This sheet is one of 150 in a servo motor's rotor core, which is 75 mm long. That makes 225,000 a year.
- Shaft seat: 26.04 mm. A key 8 mm wide reaches 16 mm from the axis. The core goes on warm and passes on 24 N m, reversing.
- Six magnet poles are glued outside. Each magnet is an arc of 53° with an inner radius of 25.05 mm and an outer radius of 28 mm.
- The magnets must find their angle to the key without a fixture, with the key midway between two poles.
- The core carries the flux from pole to pole: 0.7 T at a radius of 28.5 mm.
- Low inertia matters, as the motor starts and stops all day at up to 6,000 rpm.

A progressive die makes the sheets from 0.5 mm M400-50A, which is 75 mm divided by 150. The stator asks for thin sheet because its flux changes; here it mainly lets one die set every angle.

The outside is 50 mm, which leaves 0.05 mm for glue. Six ribs, 2.8 mm wide and 1 mm high, stand in the 3.06 mm gaps between the magnets and place them to about 0.1 mm. One rib lies in line with the keyway.

Six 7 mm holes save about 0.13 kg over the stack. They sit under the middles of the poles, where the flux parts to either side and the steel behind it has least to carry. Between poles, where it has most, the section is whole except at the keyway, and about 8 mm remains there. The bore is 26 mm for a light press, and the keyway has 0.3 mm over the key's top.

The part in CadQuery (millimetres):

```python
"""Rotor lamination."""

import cadquery as cq

SHEET = 0.5
CORE_D, CORE_BORE, CORE_HOLE_D, CORE_HOLE_PCD, POLES = 50, 26, 7, 38, 6
FIRST_POLE = 180 / POLES
POLE_RIB_W, POLE_RIB_H, POLE_RIB_R = 2.8, 1, 0.25
SHEET_KEYWAY_W = 8.06
SHEET_KEYWAY_TO = 16.3


def core(length):
    """Ribs between the poles set the magnets to the keyway."""
    return (
        cq.Workplane("XY")
        .circle(CORE_D / 2)
        .extrude(length)
        .polarArray(CORE_D / 2, 0, 360, POLES)
        .rect(2 * POLE_RIB_H, POLE_RIB_W)
        .extrude(length)
        .edges("|Z")
        .fillet(POLE_RIB_R)
    )


sheet = (
    core(SHEET)
    .moveTo(0, 0)
    .circle(CORE_BORE / 2)
    .cutBlind(SHEET)
    .moveTo(SHEET_KEYWAY_TO / 2, 0)
    .rect(SHEET_KEYWAY_TO, SHEET_KEYWAY_W)
    .cutBlind(SHEET)
    .polarArray(CORE_HOLE_PCD / 2, FIRST_POLE, 360, POLES)
    .circle(CORE_HOLE_D / 2)
    .cutBlind(SHEET)
)

result = sheet
```
